Job: pass the steering torque from a half shaft to a large ring gear, on the outside of a desk model's chassis. Datum is the ring's inner face, and this gear should start in the same plane, next to a nylon thrust washer. The ring has 72 teeth, module 1, 20° pressure angle, addendum 1.15 and dedendum 1.4, is 16 mm wide, and has its axis 49 mm away. Worn or loose bearings can spread the centres by about half a millimetre. The half shaft comes from the chassis side. It has a hexagon, 13 mm across flats, and a round head 19 mm in diameter. The head's underside is a 45° cone that reaches full diameter at 8.6 mm, and its top is at 10.1 mm. The shaft is pushed in from outside. Peak torque is 0.7 N m, for seconds. Greased, indoors, 67 rpm at most. Quantity: 200 a year.

With 49 mm centres and 72 teeth on the ring, 26 are left here. They copy the ring's long addendum, 1.15, so that the pair stays engaged when play opens the centres.

The gear is printed flat in PETG, with the seat for the head upward. Peak load on a tooth is 0.7/0.013 = 54 N. Over a width of 9.6 mm that gives about 16 MPa, so the full 16 mm of the ring is not needed.

A hexagonal hole, 13.2 mm across flats, drives without a key or screw, and leaves 4 mm of plastic between its corners and the tooth roots. The outer side is countersunk at 45° to follow the shaft's head, with a short 19.4 mm counterbore above it. The head sinks in until only 0.5 mm stands out, and keeps the gear from sliding off outward. A small chamfer at the inner end of the hexagon clears the edge on the print bed.

The model, in CadQuery:

```python
"""Steering pinion."""

from math import acos, cos, pi, radians, sin, tan
import cadquery as cq

RUN = 0.4  # on the diameter of a running bore, greased
SNUG = 0.2  # on the diameter of a pilot or nest
END_PLAY = 0.3
SHIM_T = 1
SHIM_NEST = 0.5
SHIM_PLAY = 0.2
SHIM_GAP = SHIM_T - SHIM_NEST + SHIM_PLAY
PRESSURE = radians(20)
BACKLASH = 0.25
MODULE = 1
PINION_TEETH = 26
LONG_TEETH = dict(addendum=1.15, dedendum=1.4)  # this pair stays in mesh with all its bearings' play taken up
FRAME_Y = 62.5
SHAFT_D = 12
RING_Y = FRAME_Y + SHIM_GAP
PINION_W, CAP_D, CAP_T, CAP_PROUD = 9.6, 19, 1.5, 0.5
PINION_HEX = 13  # across the flats of the pinion's seat
CAP_Y = RING_Y + PINION_W + CAP_PROUD - CAP_T


def polar(radius, angle):
    return radius * cos(angle), radius * sin(angle)


def spur_outline(teeth, addendum=1.0, dedendum=1.25, thinning=BACKLASH / 2):
    """Outline of a spur gear with a tooth on +x."""
    root, tip, step = MODULE * (teeth / 2 - dedendum), MODULE * (teeth / 2 + addendum), 2 * pi / teeth
    base = MODULE * teeth / 2 * cos(PRESSURE)
    start = max(base, root)
    middle = 0.6 * start + 0.4 * tip

    def flank(radius, hand, centre):
        roll = acos(min(base / radius, 1))
        half = (pi / 2 - thinning / MODULE) / teeth + tan(PRESSURE) - PRESSURE - tan(roll) + roll
        return polar(radius, centre + hand * half)

    outline = cq.Workplane("XY").moveTo(*flank(root, -1, 0))
    for k in range(teeth):
        centre = k * step
        if k > 0:
            outline = outline.lineTo(*flank(root, -1, centre))
        if root < start:
            outline = outline.lineTo(*flank(start, -1, centre))
        outline = (
            outline.threePointArc(flank(middle, -1, centre), flank(tip, -1, centre))
            .threePointArc(polar(tip, centre), flank(tip, 1, centre))
            .threePointArc(flank(middle, 1, centre), flank(start, 1, centre))
        )
        if root < start:
            outline = outline.lineTo(*flank(root, 1, centre))
    return outline.close()


pinion = spur_outline(PINION_TEETH, **LONG_TEETH).extrude(PINION_W)
pinion = pinion.cut(
    cq.Workplane("XY").polygon(6, (PINION_HEX + SNUG) / cos(pi / 6)).extrude(PINION_W)
)
pinion = (
    pinion.faces("<Z")
    .edges(cq.selectors.BoxSelector((-PINION_HEX / 2 - 1, -PINION_HEX / 2 - 1, -1), (PINION_HEX / 2 + 1, PINION_HEX / 2 + 1, 1)))
    .chamfer(END_PLAY)
)

# countersunk seat for the shaft's head
seat_r = (CAP_D + RUN) / 2
seat_z = CAP_Y - RING_Y + RUN / 2
seat = (
    cq.Workplane("XZ")
    .polyline([
        (0, seat_z - (seat_r - SHAFT_D / 2)),
        (SHAFT_D / 2, seat_z - (seat_r - SHAFT_D / 2)),
        (seat_r, seat_z),
        (seat_r, PINION_W),
        (0, PINION_W),
    ])
    .close()
    .revolve(360, (0, 0), (0, 1))
)

result = pinion.cut(seat)
```
